Needed: the small platform between a toy rover's wing tip and its solar panel, 40,000 a year.

Datum: the centre of the wing's tongue, x along the wing. The tongue is 10 × 2.5 mm and enters 2.2 mm from below. A kit screw goes into it from above, with a flat head 4.5 mm across and 0.5 mm thick.

The panel is 40 × 40 mm, weighs 6 g and lies centred above. It is held by two strips of foam tape, each 15 × 10 mm and 0.6 mm thick. Two solder lands, each 8 × 2 mm along x and 0.2 mm thick, stick out from its underside at y ±4.5. A 1 mm lead lies flat along 3 mm of each land, near the end that points away from the rover's middle, and then has to turn downwards, towards the middle, on a radius of 3 mm. The platform should not show beyond the panel.

A thumb presses the panel down with 10 N. The rover stands in full sun.

The difficulty is height. A land and its lead take 0.2 + 1 = 1.2 mm under the panel, but the tape leaves only 0.6 mm. So the pad has a window under each land, 9 × 3 mm with round ends, which is half a millimetre larger at each side and end. At the land's corners only 0.09 mm is left, but the land ends 0.4 mm above the wood. The lead lies in the window, bends and drops through.

The length of 31 mm gives each end a 10 mm strip of tape and leaves 11 mm between them for the windows and the screw. The width of 15 mm matches the tape's length, so all of the tape sticks. The pad stays well hidden under the panel.

Laser-cut plywood of 2.5 mm is thicker than the 2.2 mm tongue, so the screw clamps the pad itself. Its 0.5 mm head stays below the top of the tape. The mortise is 10.1 × 2.6 mm. Between it and each window 1.7 mm of wood remains, and 1.5 mm outside the window. The pad is symmetrical, so it can't be fitted the wrong way round.

The model, in build123d:

```python
"""Panel pad."""

from build123d import *

ply = 2.5  # set to the measured thickness of each batch; the mortises follow it
mortise_play = 0.1
wing_tip_tenon = 10
pad_l = 31
pad_w = 15
land_l = 8
land_w = 2
land_y = 4.5
land_margin = 0.5


def mortises(length, angle, *places):
    """Cuts mortises from the open sketch, their length at that angle to x."""
    with Locations(*places):
        Rectangle(length + mortise_play, ply + mortise_play, rotation=angle, mode=Mode.SUBTRACT)


with BuildPart() as pad:
    with BuildSketch():
        Rectangle(pad_l, pad_w)
        mortises(wing_tip_tenon, 0, (0, 0))
        # A window under each of the panel's solder lands takes the joint and the bend of its lead
        with GridLocations(0, 2 * land_y, 1, 2):
            SlotOverall(land_l + 2 * land_margin, land_w + 2 * land_margin, mode=Mode.SUBTRACT)
    extrude(amount=ply)

result = pad.part
```
